- Closes the back of a toy robot's fixed ear, keeps the ear from turning, and locks in the hinge pin of its flap. 300,000 a year.
- Datum: the ear's back is z = 0, outward is +z; x runs along the hinge, toward the face.
- The ear is a hollow shell of 30 mm inner radius with nine hollow blocks on its rim, notched at the back. Its inner ribs end at z = 2, and its 7 mm axle comes down the middle to z = −6.6, where a screwed wheel holds it.
- Two housing shells close round this plate in a hexagonal hole, 20.1 across flats. Their wall lies between z = −3.2 and −6.5.
- The pin, 2.5 by 54, lies at z = 12.3. Its front tip, at x = 27, rests in a lug open toward the plate. Its rear end, at x = −27, faces a slot 4.6 wide through which it could slip out.
- A child may twist the ear with 0.34 N m or pull it with 90 N.

Twist has to pass from the ear to the housing, and this plate lies between them. Nine tabs fill the notches in the ear's blocks, and pads behind them sit in the hollows, so ear and plate turn as one. A hexagonal neck, 19.9 across flats, keys them to the shells: the flats push square to themselves near the corners, at a lever of half a flat, 5.7 mm, so 340 N mm is about 60 N, shared by six: 10 N each.

Six ribs round the neck bear on the wall's outside and steady the ear. A 7.25 bore takes its axle.

Two posts lock the pin. The front one rises to 0.1 below the tip and bears it. The rear one, 4.4 wide, stands across the slot behind the pin, so it can't come out until the ear is taken apart.

Everything draws along z, so an ABS moulding needs no side cores. The disc is 2 mm thick and 59.3 across, seated on the ear's ribs.

The part in CadQuery (millimetres):

```python
"""Ear plate."""

import math
import cadquery as cq

WALL = 2
DRAFT = 1
CORE_DRAFT = 0.6
PLAY, FIT, SNUG = 0.25, 0.1, 0.05  # running, locating and snug gaps
RAMP = 0.8
EAR_X = 72
EAR_R = 32
BLOCK_R = 34
BLOCKS = 9
BLOCK_W = 15
RING_H = 12.3
PICTURE_R = 24.6
LUG_T = 4.4
PLATE_TAB_W = 10.6
PLATE_TAB_H = 1
FLAP_PIN_D, FLAP_PIN_L, GATE_POST_W = 2.5, 54, 4.4
DIAL_H = 17.5
SEAT_IN_X = 65.5
SEAT_OUT_X = 68.8
NECK_AF, NECK_WALL, SHOULDER_R = 20, 1.7, 15.5
NECK_H, SHOULDER_H = SEAT_IN_X - FIT - EAR_X, SEAT_OUT_X + SNUG - EAR_X
PLATE_PAD_D, PLATE_PAD_H = 42, 0.6
AXLE_D = 7


def slope(degrees):
    return math.tan(math.radians(degrees))


EAR_FILL_R = EAR_R - WALL - PLAY - FIT
FLAP_PIN_END = FLAP_PIN_L / 2
FLAP_PIN_SEAT = FLAP_PIN_END + FIT


def cone(r, z0, z1, draft=CORE_DRAFT):
    """A round boss or bore of radius r at z0, widening up to z1."""
    height = z1 - z0
    return cq.Solid.makeCone(r, r + height * slope(draft), height, cq.Vector(0, 0, z0))


def panel(x0, x1, half, z0, z1):
    """A drafted block that widens on all sides from z0 to z1."""
    grown = 2 * abs(z1 - z0) * slope(CORE_DRAFT)
    return (
        cq.Workplane("XY", origin=((x0 + x1) / 2, 0, z0))
        .rect(x1 - x0, 2 * half)
        .workplane(offset=z1 - z0)
        .rect(x1 - x0 + grown, 2 * half + grown)
        .loft(ruled=True)
    )


def hexagon(af0, af1, z0, z1):
    """A hexagonal prism, af0 across flats at z0 and af1 at z1, with flats on the x axis."""
    corner = math.cos(math.radians(30))
    return (
        cq.Workplane("XY", origin=(0, 0, z0))
        .polygon(6, af0 / corner)
        .workplane(offset=z1 - z0)
        .polygon(6, af1 / corner)
        .loft(ruled=True)
        .rotate((0, 0, 0), (0, 0, 1), 30)
    )


def drum(r, height, edge_r):
    """A drafted disc with a rounded edge."""
    return (
        cq.Workplane("XZ")
        .polyline([(0, 0), (r, 0), (r - height * slope(DRAFT), height), (0, height)])
        .close()
        .revolve(360, (0, 0, 0), (0, 1, 0))
        .faces(">Z")
        .edges("%CIRCLE")
        .fillet(edge_r)
    )


def plate_tabs():
    """The ear plate's tabs, flush with the blocks."""
    return (
        cq.Workplane("XY")
        .polarArray(EAR_R, 90, 360, BLOCKS)
        .rect(8, PLATE_TAB_W)
        .extrude(PLATE_TAB_H)
        .intersect(cq.Workplane("XY").circle(BLOCK_R).extrude(PLATE_TAB_H))
    )


def neck(top):
    """A hexagonal neck that the shells close round, its ribs that bear on their outer seat, and the bearing for an ear's axle"""
    grown = 2 * (top - NECK_H) * slope(CORE_DRAFT)
    outer_af, inner_af = NECK_AF - 2 * SNUG, NECK_AF - 2 * NECK_WALL
    hub = hexagon(outer_af, outer_af + grown, NECK_H, top).cut(
        hexagon(inner_af, inner_af - grown, NECK_H, top)
    )
    hub = hub.union(cone(AXLE_D / 2 + NECK_WALL, NECK_H, top))
    rib = panel(NECK_AF / 2 - 0.5, SHOULDER_R, NECK_WALL / 2, SHOULDER_H, top).intersect(
        cq.Workplane(obj=cone(SHOULDER_R - RAMP, SHOULDER_H, top, 45))
    )
    for i in range(6):
        hub = hub.union(rib.rotate((0, 0, 0), (0, 0, 1), 60 * i))
    return hub


def make_ear_plate():
    """Closes the red ear, keys it to the shells and shuts the flap's pin in."""
    keys = (
        cq.Workplane("XY")
        .polarArray(EAR_R - WALL, 90, 360, BLOCKS)
        .rect(2.6, BLOCK_W - 2 * WALL - 1.4)
        .extrude(WALL - 0.5)
        .edges("|Z")
        .fillet(0.5)
    )
    plate = (
        drum(EAR_FILL_R, WALL, 0.5)
        .union(keys)
        .union(plate_tabs())
        .union(cone(PLATE_PAD_D / 2 - PLATE_PAD_H, -PLATE_PAD_H, 0, 45))
        .union(neck(0))
    )
    for x0, x1, half, top in (
        (PICTURE_R + PLAY, FLAP_PIN_SEAT - FIT, FLAP_PIN_D / 2 - FIT, RING_H - FLAP_PIN_D / 2 - FIT),
        (-PICTURE_R - LUG_T + FIT, -FLAP_PIN_SEAT - FIT, GATE_POST_W / 2, RING_H + GATE_POST_W / 2),
    ):
        plate = plate.union(panel(x0, x1, half, top, WALL / 2))
    return plate.cut(cq.Workplane(obj=cone((AXLE_D + PLAY) / 2, NECK_H, DIAL_H)))


result = make_ear_plate()
```
